Design the frame that holds motors and gears in a cat toy car. Datum: the drive axle at the car's middle plane; x along the gear train, z outboard. Two frames meet at z = 0, one turned over about x.

Between them lie two motors, 15 ±0.2 long, 10 wide and 8 high, centred at x 9.55, y ±4.7. The upper drives outward here through a 4 mm nose. The lower shows its tail, with terminals 7.2 apart and a 1.5 mm thick rubber ring; its shaft end must be backed while its pinion is pressed on.

The 2 mm axle starts at z 4.4. Gear pins, 1 × 8 mm, stand at x 7.8 and 15; their gears start at z 11.4 and 9.6. The gear cover's rim lies at z 9.3, with 1.9 mm holes at (24.6, −1.8) and (−8.9, 3.8).

A paw puts 7 N on the axle's inner bearing. Greased, indoors, 400,000 a year.

The frame is a bearing as well as a holder, so I mould it in acetal, which runs on steel. A 1.2 mm plate lies from z 8.1 to 9.3. Two plates leave 16.2 mm for a 15 mm can, and the 1.5 mm ring is squeezed into the last 1.2, which takes up the can's tolerance.

The axle's bore is 2.15 mm wide and 4.9 long, so 7 N gives 7/(2 × 4.9) = 0.7 MPa. The gear pins sit in blind holes of 0.98. Curved shoulders and a middle rib cradle the cans. Behind the lower motor, a 2 mm hole lets an anvil reach its shaft, and two 1.8 mm windows clear the terminals.

Each cover screw is 16 mm long. It passes a 1.9 mm hole here and bites into a 1.3 mm pilot in the opposite frame. With the holes, a dowel and its socket mirrored about x, the same piece fits both sides and one mould is enough.

The part in CadQuery (millimetres):

```python
"""Gear frame."""

import math
import cadquery as cq

DRAFT = 0.7
CLEAR_D = 1.9
BOSS_D = 3.6
ACETAL_PILOT_D = 1.3
MODULE = 0.4
PINION_TEETH = 9
WHEEL_TEETH = 27
OUTPUT_TEETH = 30
STAGE = MODULE * (PINION_TEETH + WHEEL_TEETH) / 2
SECOND_X = MODULE * (PINION_TEETH + OUTPUT_TEETH) / 2
FIRST_X = SECOND_X + STAGE
MOTOR_D = 10
MOTOR_FLATS = 8
MOTOR_L = 15
MOTOR_NOSE_D = 4
MOTOR_Y = 4.7
MOTOR_TAB_X = 3.6
TAB_WINDOW_D = 1.8
ANVIL_D = 2
MOTOR_GAP = 1.2
CRADLE_PLAY = 0.13
CRADLE_T = 1.1
CRADLE_FROM = 2.2
MOTOR_X = FIRST_X - math.sqrt(STAGE**2 - MOTOR_Y**2)
PLATE_IN = (MOTOR_L + MOTOR_GAP) / 2
PLATE_T = 1.2
CHAMBER_R = 6.7
CHAMBER_WALL = 1.1
PLATE_OUT = PLATE_IN + PLATE_T
END_PLAY = 0.15
FIRST_Z = 9.6
SECOND_Z = 11.4
PIN_D = 1
FIRST_PIN_Z = 7.2
SECOND_PIN_Z = 8.6
PIN_BOSS_D = 2.7
SHAFT_D = 2
SHAFT_FROM = 4.4
RUNNING = 0.15
LIGHT_PRESS = 0.02
EARS = [(24.6, -1.8), (-8.9, 3.8)]  # each screw passes cover and frame, and bites in the other frame
DOWEL_AT, DOWEL_D = (1.2, 6.2), 1.6


def slope(length):
    return abs(length) * math.tan(math.radians(DRAFT))


def rod(at, d, z0, z1):
    """A straight round along Z."""
    return cq.Solid.makeCylinder(d / 2, abs(z1 - z0), cq.Vector(*at, min(z0, z1)))


def post(at, d, tip, root):
    """A drafted round along Z: d at its tip, wider at its root."""
    return cq.Solid.makeCone(
        d / 2, d / 2 + slope(root - tip), abs(root - tip), cq.Vector(*at, tip), cq.Vector(0, 0, root - tip)
    )


def rib(x0, x1, y0, y1, tip, root):
    """A drafted block along Z: these sizes at its tip, wider at its root."""
    wires = []
    for z, g in [(tip, 0), (root, slope(root - tip))]:
        corners = [(x0 - g, y0 - g, z), (x1 + g, y0 - g, z), (x1 + g, y1 + g, z), (x0 - g, y1 + g, z)]
        wires.append(cq.Wire.makePolygon([cq.Vector(*p) for p in corners], close=True))
    return cq.Solid.makeLoft(wires, True)


def turned(at, points):
    """A solid of revolution along Z through (radius, z)."""
    return cq.Workplane("XZ", origin=(*at, 0)).polyline(points).close().revolve(360, (0, 0), (0, 1))


def blind_hole(at, d, mouth, floor, lead=0.2):
    """A straight hole along Z with a lead-in."""
    way = math.copysign(lead, floor - mouth)
    return turned(at, [(0, mouth), (d / 2 + lead, mouth), (d / 2, mouth + way), (d / 2, floor), (0, floor)])


def chamber(grow, z):
    """The outline of the gear chamber."""
    return cq.Workplane("XY", origin=(FIRST_X / 2, 0, z)).slot2D(
        FIRST_X + 2 * CHAMBER_R + 2 * grow, 2 * CHAMBER_R + 2 * grow
    )


def ear(at):
    dx, dy = FIRST_X * (at[0] > 0) - at[0], -at[1]
    width = BOSS_D + 0.6
    return (
        cq.Workplane("XY", origin=(at[0] + 0.15 * dx, at[1] + 0.15 * dy, PLATE_IN))
        .slot2D(math.hypot(dx, dy) * 0.3 + width, width, math.degrees(math.atan2(dy, dx)))
        .extrude(PLATE_T)
    )


def can_outline(grow, y, z):
    """A motor's can, about its shaft."""
    r, h = MOTOR_D / 2 + grow, MOTOR_FLATS / 2 + grow
    x = math.sqrt(r**2 - h**2)
    return (
        cq.Workplane("XY", origin=(MOTOR_X, y, z))
        .moveTo(-x, -h)
        .lineTo(x, -h)
        .threePointArc((r, 0), (x, h))
        .lineTo(-x, h)
        .threePointArc((-r, 0), (-x, -h))
        .close()
    )


def cradle(grow, draft):
    """Room round the upper motor, from the frames' joint to the plate."""
    levels = [(0, grow), (PLATE_IN + 0.1, grow + draft * slope(PLATE_IN))]
    return cq.Solid.makeLoft([can_outline(g, MOTOR_Y, z).val() for z, g in levels], True)


def frame_holes():
    """What the frame's outer mould half cores. Behind the other side's motor: a hole for the anvil on its shaft, and windows for its terminals."""
    d = SHAFT_D + RUNNING
    return [
        rod((0, 0), d, SHAFT_FROM, PLATE_OUT),
        turned((0, 0), [(0, PLATE_OUT - d / 2 - 0.25), (d / 2 + 0.25, PLATE_OUT), (0, PLATE_OUT)]),
        rod((MOTOR_X, MOTOR_Y), MOTOR_NOSE_D + 0.05, PLATE_IN, PLATE_OUT),
        rod((MOTOR_X, -MOTOR_Y), ANVIL_D, PLATE_IN, PLATE_OUT),
        rod((MOTOR_X - MOTOR_TAB_X, -MOTOR_Y), TAB_WINDOW_D, PLATE_IN, PLATE_OUT),
        rod((MOTOR_X + MOTOR_TAB_X, -MOTOR_Y), TAB_WINDOW_D, PLATE_IN, PLATE_OUT),
        rod((FIRST_X, 0), PIN_D - LIGHT_PRESS, FIRST_PIN_Z, FIRST_Z),
        rod((SECOND_X, 0), PIN_D - LIGHT_PRESS, SECOND_PIN_Z, SECOND_Z - 1.8 if False else SECOND_Z),
        *[post(at, CLEAR_D, 0, PLATE_OUT) for at in EARS],
    ]


mirrored = [(x, -y) for x, y in EARS]
peg, socket = DOWEL_AT, (DOWEL_AT[0], -DOWEL_AT[1])
shoulder = (
    cq.Workplane(obj=cradle(CRADLE_PLAY + CRADLE_T, 1))
    .cut(cradle(CRADLE_PLAY, -1))
    .intersect(cq.Workplane(obj=rib(0, 20, MOTOR_Y + CRADLE_FROM, 20, 0, PLATE_OUT)))
)

frame = chamber(CHAMBER_WALL, PLATE_IN).extrude(PLATE_T)
for y in (-MOTOR_Y, MOTOR_Y):
    frame = frame.union(can_outline(CRADLE_PLAY + CRADLE_T + 0.15, y, PLATE_IN).extrude(PLATE_T))
for at in (peg, socket):
    frame = frame.union(rod(at, DOWEL_D + 2.4, PLATE_IN, PLATE_OUT))
for at in EARS + mirrored:
    frame = frame.union(ear(at))

root = PLATE_IN + 0.1
# Wall round the axle, and cradle of both motors
skirt = [
    cq.Solid.makeLoft([chamber(grow + s * slope(root), 0).val(), chamber(grow, root).val()], True)
    for grow, s in ((CHAMBER_WALL - 0.15, -1), (-0.7, 1))
]
wall = cq.Workplane(obj=skirt[0]).cut(skirt[1]).intersect(cq.Workplane(obj=rib(-10, peg[0] + 1, -10, 10, 0, root)))
frame = (
    frame.union(wall)
    .union(shoulder)
    .union(shoulder.mirror("XZ"))
    .union(rib(MOTOR_X - 3.5, MOTOR_X + 3.5, -CRADLE_T / 2, CRADLE_T / 2, 0, root))
)
posts = [
    *[post(at, BOSS_D + 0.3, 0, root) for at in EARS + mirrored],
    *[post((0.83 * x, 0.83 * y), BOSS_D, 0, root) for x, y in (EARS[1], mirrored[1])],
    post((0, 0), SHAFT_D + 2.6, SHAFT_FROM, root),
    post((FIRST_X, 0), PIN_BOSS_D + 0.4, FIRST_PIN_Z - 0.9, root),
    post(peg, DOWEL_D + 0.9, 0, root),
    post(peg, DOWEL_D - 0.05, -2, 0),
    post(socket, DOWEL_D + 1.9, 0, root),
    post((FIRST_X, 0), PIN_BOSS_D, FIRST_Z - END_PLAY, root),
    post((SECOND_X, 0), PIN_BOSS_D, SECOND_Z - 0.1, root),
]
for boss in posts:
    frame = frame.union(boss)
for hole in frame_holes():
    frame = frame.cut(hole)
for at in mirrored:
    frame = frame.cut(blind_hole(at, ACETAL_PILOT_D, 0, PLATE_OUT))
frame = frame.cut(post(socket, DOWEL_D, 5, 0))

result = frame
```
